In a metal printer, a small open trough rides on the powder spreader and feeds it by gravity. Two of these walls, facing each other, form its long sides.

- Datum: the top face of the flange that the trough stands on, at the middle of its opening. The opening is 440 mm long and 40 mm wide.
- End plates stand at ±220 mm, and the walls must meet them and the flange without a gap.
- Powder drops in from a slot 28 mm wide, centred above.
- The chamber's roof is 52 mm above the flange, and the trough passes under it.
- The pair must hold at least 0.9 litres above the flange.
- Powder must slide down without help; it needs a slope of 45° or more.
- Argon and abrasive steel powder.
- 80 a year.

Two upright walls over a 40 mm opening would hold only 0.76 litres at 43 mm high, so the wall has to lean outward. I fold it once from 2 mm sheet, 440 mm long to fit between the end plates.

The lowest 12 mm stand upright on the opening's edge. That gives a straight seam to weld to the flange, with no ledge inside. Above the bend the wall leans out at 52° from the horizontal, steeper than the powder needs, up to a rim 43 mm above the flange. This leaves 9 mm to the roof.

At the rim the pair is 88 mm apart, so the 28 mm stream falls well inside. Together they hold about 1.1 litres.

Stainless 304 resists rust and needs no coating that powder could rub off. The wall is laser-cut and folded, and pickled after welding.

The part in CadQuery (millimetres):

```python
"""Trough side. z = 0 is the underside of the 3 mm flange, so the brief's datum lies at z = 3."""

import math
import cadquery as cq

SHEET = 2
MOUTH_HALF = 220

TROUGH = [(20, 3), (44, 46)]  # inside of the trough, at foot and rim: half width, height from the flange's underside

(throat, foot), rim = TROUGH
bend = foot + 12
lean = math.atan2(rim[0] - throat, rim[1] - bend)  # from the vertical
inner_bend = (throat + SHEET, bend - SHEET * math.tan(lean / 2))

side = (
    cq.Workplane("YZ")
    .polyline([
        rim,
        (throat, bend),
        (throat, foot),
        (throat + SHEET, foot),
        inner_bend,
        (rim[0] + SHEET * math.cos(lean), rim[1] - SHEET * math.sin(lean)),
    ])
    .close()
    .extrude(MOUTH_HALF, both=True)
)

# A corner has an inside radius of the sheet's thickness
side = side.edges(cq.selectors.NearestToPointSelector((0, throat, bend))).fillet(2 * SHEET)
side = side.edges(cq.selectors.NearestToPointSelector((0, *inner_bend))).fillet(SHEET)

result = side
```
